- Left or right upright of a three-phase transformer core; it carries one phase's flux through a coil.
- The coil slides over it from above. Its bore is 89 x 144, and 3 mm wedges fill the gaps at front and rear.
- It joins a top and a bottom yoke, each 85 high and 138 deep, with 380 clear between them. The yokes' ends are mitred at 45°, and their outer edges lie 550 apart.
- Every 6 mm of depth, the yokes' mitres step 5 mm outward or inward from the true corner in turn, the top one inward when the bottom one goes outward. The upright's ends must follow.
- Duty: 3.75 V a turn at 50 Hz, all day, at about 1.5 T for low loss and hum.
- Production: 600 a year, in a shop that shears and stacks its own strip.

At 3.75 V a turn and 1.5 T, the upright needs 3.75 / (4.44 × 50 × 1.5) = 0.0113 m² of steel. A stack 85 wide and 138 deep holds that. It leaves 2 mm at each side in the coil's bore, and 3 mm at front and rear for the wedges.

The strips are 0.3 mm grain-oriented steel, thin to hold down eddy currents, with the grain running up the leg. Both ends are sheared at 45° to meet the yokes, so flux follows the grain right up to the joint. The long edge is 550 and faces outward; the short one is 380, the height of the window.

All strips are alike. They are stacked in 23 books of 6 mm, slid 5 mm up and down in turn. This follows the steps in the yokes, and each joint is bridged by 10 mm of sheet in the next book.

No bolt passes through the leg, so its whole section carries flux and nothing stands in the coil's way.

The part in build123d (millimetres):

```python
"""Outer leg."""

from build123d import *

SIDES = (-1, 1)
LEG_W = 85
STACK = 138
WINDOW_H = 380
LAP = 10
BOOK_T = 6
CORE_H = WINDOW_H + 2 * LEG_W


def lamination_stack(outline):
    """Sheared strips with 45 degree ends, stacked along y in books that lie half a lap to one side and the other."""
    with BuildPart() as stack:
        for k in range(STACK // BOOK_T):
            with BuildSketch(Plane.XZ.offset(k * BOOK_T - STACK / 2)):
                Polygon(*outline(SIDES[k % 2] * LAP / 2), align=None)
        extrude(amount=BOOK_T)
    return stack.part


half = LEG_W / 2
strip = [(half, -CORE_H / 2), (half, CORE_H / 2), (-half, WINDOW_H / 2), (-half, -WINDOW_H / 2)]

result = lamination_stack(lambda shift: [(x, z + shift) for x, z in strip])
```
